We need the screw of a small linear actuator, 4,000 a year. It turns 1.2 N m at up to 3,000 rpm into 680 N of thrust, and must stand 1,780 N.

Positions are along the axis from the rail's far end:
- Nut: 2.381 mm balls on a 10.5 mm circle, right-handed, 10 mm lead, bore 10.6 mm. Nut and wipers sweep from 4 to 142 mm. The wipers have tongues for two opposite grooves.
- Support bearing, 6 mm bore: -4.2 to -9.2 mm, held by a 0.7 mm DIN 471 circlip.
- Collar, 8 mm bore: 147 to 151 mm, against a shoulder. Then two bearings of 8 mm bore to 165 mm, and an M8 x 1 lock nut up to 174 mm.
- Coupling, 6 mm bore. The motor's shaft begins at 184 mm.

The shaft must be held while the lock nut is tightened to 4 N m, before the far bearing is fitted.

Heat treatment after threading would move the lead, so I start from bar that is already induction hardened, with soft ends, and cut the grooves in the hard steel. They are then polished. This is rougher than a ground thread, which I accept.

The thread is 10 mm across with two starts. Its root, 8.06 mm, lies just above the 8 mm necks, so the grooves run out at both ends without marking them. Taken as pinned over 165 mm, the root buckles at π² × 206,000 × 207 / 165² = 15 kN, far above 1,780 N.

The stub is 6 mm across and 8.5 mm long. It ends 1 mm short of the motor's shaft and sees 16 × 1,200 / (π × 6³) = 28 MPa. Two flats, 7 mm across, on the far neck take a spanner for the lock nut. Centre holes in both ends carry the shaft for grinding its seats.

CAD program (CadQuery, mm):

```python
"""Screw shaft."""

import math
import cadquery as cq

LEAD_IN = 0.3
BLOCK_X = 29.25
RAIL_L = 150
SCREW_D, LEAD, STARTS, BALL_CIRCLE = 10, 10, 2, 10.5
NUT_BALL = 2.381
ARCH_R, ARCH_FROM, ARCH_TO = 0.54 * NUT_BALL, 32, 60  # Gothic arch, between these angles from the root; beyond them the flanks are straight
ROOT_DEPTH = NUT_BALL / 2 + 0.03  # from the ball circle to the groove's flat root, which holds grease
ARCH_SHIFT = (ARCH_R - NUT_BALL / 2) / math.sqrt(2)  # each ball touches all four flanks at 45 degrees, and graded balls preload it
FIXED_BORE = 8
FIXED_W = 7
FREE_BORE = 6
FREE_W = 5
FIXED_X = RAIL_L + 1
FREE_X = -4.2
COLLAR_L = 4
THREAD_FROM, THREAD_TO = -1, FIXED_X - COLLAR_L
CLIP_GROOVE, CLIP_T, CLIP_PLAY, SHAFT_TAIL = 5.7, 0.7, 0.1, 1  # DIN 471 6
LOCK_X = FIXED_X + 2 * FIXED_W
LOCK_M = 8
LOCK_T = 5
NECK_L = 4
LOCK_L = NECK_L + LOCK_T
STUB_D, STUB_L, STUB_CHAMFER = 6, 8.5, 0.5  # 6 h7, for the coupling; it ends 1 short of a servo's 25 mm shaft
STUB_X = LOCK_X + LOCK_L + 0.5
CENTRE_DEPTH, CENTRE_ANGLE = 1.6, 60  # centre holes for grinding
FLATS_AF = 7  # a 7 mm spanner (ISO 691) holds the far end's neck against the lock nut's torque


def arch_point(angle):
    """(depth from the ball circle, half width) of the ball groove's flank."""
    return tuple(ARCH_R * part(math.radians(angle)) - ARCH_SHIFT for part in (math.cos, math.sin))


def groove_turns(first_x, last_x, middle_x, way):
    """Single turns of the ball groove that cover first_x to last_x, in step with a block at middle_x: way = 1 in the nut, -1 in the screw."""
    path = cq.Wire.makeHelix(LEAD, LEAD, BALL_CIRCLE / 2).moved(cq.Location(cq.Plane.named("YZ")))
    (low, narrow), (high, wide), over = arch_point(ARCH_FROM), arch_point(ARCH_TO), (BALL_CIRCLE - SCREW_D) / 2
    mid_depth, mid_width = arch_point((ARCH_FROM + ARCH_TO) / 2)
    slope = math.tan(math.radians(ARCH_TO))
    root, mouth = narrow - (ROOT_DEPTH - low) / slope, wide + (high + over) / slope
    turn = (
        cq.Workplane(cq.Plane(origin=(0, BALL_CIRCLE / 2, 0), xDir=(0, way, 0), normal=(LEAD, 0, math.pi * BALL_CIRCLE)))
        .moveTo(low, -narrow)
        .lineTo(ROOT_DEPTH, -root)
        .lineTo(ROOT_DEPTH, root)
        .lineTo(low, narrow)
        .threePointArc((mid_depth, mid_width), (high, wide))
        .lineTo(-over, mouth)
        .lineTo(-over, -mouth)
        .lineTo(high, -wide)
        .threePointArc((mid_depth, -mid_width), (low, -narrow))
        .close()
        .sweep(path, isFrenet=True)
    )
    start = middle_x + LEAD / 4
    first, last = math.floor((first_x - ARCH_R - start) / LEAD), math.ceil((last_x + ARCH_R - start) / LEAD)
    return [turn.translate((start + k * LEAD, 0, 0)) for k in range(first, last)]


def shaft_profile():
    """Half section of the screw shaft before its groove is cut: (x, radius) from the far end."""
    clip = FREE_X - FREE_W
    tail, end, c = clip - CLIP_T - SHAFT_TAIL, STUB_X + STUB_L, STUB_CHAMFER
    return [(tail, FREE_BORE / 2 - LEAD_IN), (tail + LEAD_IN, FREE_BORE / 2), (clip - CLIP_T - CLIP_PLAY, FREE_BORE / 2), (clip - CLIP_T - CLIP_PLAY, CLIP_GROOVE / 2),
            (clip, CLIP_GROOVE / 2), (clip, FREE_BORE / 2), (FREE_X, FREE_BORE / 2), (FREE_X, FIXED_BORE / 2), (THREAD_FROM, FIXED_BORE / 2),
            (THREAD_FROM + 1, SCREW_D / 2), (THREAD_TO, SCREW_D / 2), (THREAD_TO, FIXED_BORE / 2), (STUB_X - c, LOCK_M / 2), (STUB_X, LOCK_M / 2 - c),
            (STUB_X, STUB_D / 2), (end - c, STUB_D / 2), (end, STUB_D / 2 - c)]


profile = shaft_profile()
turns = [turn for k in range(STARTS) for turn in groove_turns(THREAD_FROM, THREAD_TO, BLOCK_X + k * LEAD / STARTS, -1)]
tail, end, mouth = profile[0][0], profile[-1][0], CENTRE_DEPTH * math.tan(math.radians(CENTRE_ANGLE / 2))
shaft = (
    cq.Workplane("XY")
    .polyline([(tail, mouth), (tail + CENTRE_DEPTH, 0), (end - CENTRE_DEPTH, 0), (end, mouth), *profile[::-1]])
    .close()
    .revolve(360, (0, 0, 0), (1, 0, 0))
)
flats = (
    cq.Workplane("YZ", origin=(THREAD_FROM, 0, 0))
    .pushPoints([(0, side * (SCREW_D + FLATS_AF) / 4) for side in (1, -1)])
    .rect(SCREW_D, (SCREW_D - FLATS_AF) / 2)
    .extrude(FREE_X - THREAD_FROM)
)
shaft = shaft.cut(flats)
for turn in turns:
    shaft = shaft.cut(turn)

result = shaft
```
